Design the housing that hangs a spinning-disc atomiser under a bracket on a spray drone and shelters its hose and lead; 8,000 are needed a year. With the bracket's underside and the atomiser's axis as datum, four rubber mounts 10 mm high with M4 studs 10 mm long stand at 12 mm each way, and the motor's 75 mm flange lies 112 mm down, with three 2.9 mm screws evenly spaced on a 34 mm radius. On that flange, 18 mm off the axis toward one of the screws, stands a 15 mm valve 34 mm high with its hose tail; a 13 mm hose comes in from the opposite side 22 mm down and a 5 mm lead 50 mm down, and everything below the housing weighs about half a kilogram and is wetted with pesticide.

It is a can, open below, that carries little but sits in chemicals, so glass-filled polypropylene suits it. The wall is 2.5 mm.

The valve sets the bore: it reaches 18 + 7.5 = 25.5 mm from the axis, and a bore of 52.6 mm leaves about 0.6 mm beside it after 0.6° of draft. The can starts 10 mm below the bracket, where the rubber mounts end. Four bosses hang from its roof, tapped M4 11 mm deep for the studs. They stand 15 mm apart, so the 13 mm hose passes between them.

A flange of 75 x 3.5 mm matches the motor's, with three 3.2 mm holes.

The core draws straight down. The side holes, 15 mm for the hose and 8 mm for the lead's grommet, are drilled afterwards, which saves a slide in the mould.

Spray and wash water get in through the 1 mm gap round the hose, and the motor's flange closes the can below. Without a drain, liquid would stand up to 82 mm deep round the valve and the lead. So a half-round groove 4 mm wide and 2 mm deep crosses the flange's underside from the bore to the rim, on the hose's side, midway between two screws. Its 6 mm² empty a full can, some 0.16 L, in about a minute, and it draws straight down with the core.

CAD program (build123d, mm):

```python
"""Atomiser stem."""

import math
from functools import cache
from itertools import product as pairs
from build123d import *

SIDES = (1, -1)
DRAFT = 1
STEM = 112
JACKET_SCREW_R = 34
BOBBIN, BOBBINS = (10, 10), [(i * 12, j * 12) for i, j in pairs(SIDES, SIDES)]  # on these an atomiser swings at 8 Hz, well under the rotor's 18 to 31
STEM_PORTS = {"hose": (-22, 15), "lead": (-50, 8)}


def sin(angle):
    return math.sin(math.radians(angle))


def cos(angle):
    return math.cos(math.radians(angle))


def tan(angle):
    return math.tan(math.radians(angle))


def polar(r, angle):
    return r * cos(angle), r * sin(angle)


def cut(shapes):
    add(shapes, mode=Mode.SUBTRACT)


def figure(points):
    """A face in XY through corners (x, y); (x, y, r) rounds one."""
    ends = []
    for before, corner, after in zip(points[-1:] + points[:-1], points, points[1:] + points[:1]):
        p, r = Vector(*corner[:2]), corner[2] if len(corner) > 2 else 0
        a, b = (Vector(*before[:2]) - p).normalized(), (Vector(*after[:2]) - p).normalized()
        half = a.get_angle(b) / 2
        ends.append((p + a * (r / tan(half)), p + (a + b).normalized() * (r / sin(half) - r), p + b * (r / tan(half))) if r else (p,))
    edges = []
    for this, following in zip(ends, ends[1:] + ends[:1]):
        edges += [Edge.make_three_point_arc(*this)] if len(this) > 1 else []
        edges += [Edge.make_line(this[-1], following[0])] if (this[-1] - following[0]).length > 1e-6 else []
    return Face(Wire(edges))


def rod(a, b, d, end_d=None):
    plane, length = Plane(a, z_dir=Vector(b) - Vector(a)), (Vector(b) - Vector(a)).length
    return Solid.make_cylinder(d / 2, length, plane) if end_d in (None, d) else Solid.make_cone(d / 2, end_d / 2, length, plane)


def post(x, y, z0, z1, d, angle=0):
    """Upright round of diameter d at z0, drawn in by the angle on its way to z1."""
    return rod((x, y, z0), (x, y, z1), d, d - 2 * abs(z1 - z0) * tan(angle))


def lathe(profile):
    """A half section (r, z) in XZ, to revolve about Z."""
    return Plane.XZ * figure(profile)


def spot(place, *point):
    return tuple((place * Pos(*point)).position)


def way(place, *direction):
    return tuple(Vector(spot(place, *direction)) - place.position)


CORE_DRILL = {3: 2.5, 4: 3.3, 5: 4.2, 6: 5, 8: 6.8, 10: 9, 12: 10.5}
PITCH = {3: 0.5, 4: 0.7, 5: 0.8, 6: 1, 8: 1.25, 10: 1, 12: 1.5}
DOWN = (0, 0, -1)


def hole(at, along, d, depth, place=Location(), **more):
    """A drilled hole; depth is to the drill's tip."""
    return dict(at=spot(place, *at), along=way(place, *along), d=d, depth=depth, **more)


def tapped(at, along, size, depth, place=Location()):
    return hole(at, along, CORE_DRILL[size], depth + 2 * PITCH[size] + size / 3, place, tap=size, tap_depth=depth, pitch=PITCH[size])


def bores(holes):
    out = []
    for h in holes:
        r, full = h.get("ream", h["d"]) / 2, h["depth"] - h["d"] / 2 / tan(59)
        thread = [(h["tap"] / 2, 0), (h["tap"] / 2, h["tap_depth"]), (r, h["tap_depth"])] if "tap" in h else [(h["countersink"] / 2, 0), (r, h["countersink"] / 2 - r)] if "countersink" in h else [(r, 0)]
        out.append(Plane(h["at"], z_dir=h["along"]) * Solid.revolve(lathe([(0, 0), *thread, (r, full), (0, h["depth"])]), 360, Axis.Z))
    return out


def drilled(blank, holes):
    with BuildPart() as piece:
        add(blank)
        cut(bores(holes))
    return piece.part


JACKET_SCREWS = [polar(JACKET_SCREW_R, angle) for angle in (60, 180, 300)]
STEM_TOP = -BOBBIN[1]
STEM_HOLES = [*(hole((30, 0, z), (-1, 0, 0), d, 13) for z, d in STEM_PORTS.values()), *(tapped((x, y, STEM_TOP), DOWN, 4, 11) for x, y in BOBBINS)]
STEM_BORE = 52.6
STEM_WALL = 2.5
STEM_FLANGE = 3.5
DRAIN_D = 4  # a half-round groove under the flange, without which water would stand in the can


@cache
def stem_moulding():
    with BuildPart() as stem:
        add([post(0, 0, -STEM, STEM_TOP, STEM_BORE + 2 * STEM_WALL, 0.6), post(0, 0, -STEM, STEM_FLANGE - STEM, 2 * JACKET_SCREW_R + 7, DRAFT)])
        cut(post(0, 0, -STEM, STEM_TOP - STEM_WALL, STEM_BORE, 0.6))
        add([post(x, y, STEM_TOP - 1, STEM_TOP - 15, 8.6, DRAFT) for x, y in BOBBINS])
        cut([post(x, y, STEM_TOP, STEM_TOP - 12, 3, 0.5) for x, y in BOBBINS] + [post(x, y, -STEM, STEM_FLANGE - STEM, 3.2, 0.6) for x, y in JACKET_SCREWS])
        cut(rod((STEM_BORE / 2 - 2, 0, -STEM), (JACKET_SCREW_R + 5, 0, -STEM), DRAIN_D))  # from the bore to the rim, midway between two screws
    return stem.part


@cache
def make_atomiser_stem():
    return drilled(stem_moulding(), STEM_HOLES)


result = make_atomiser_stem()
```
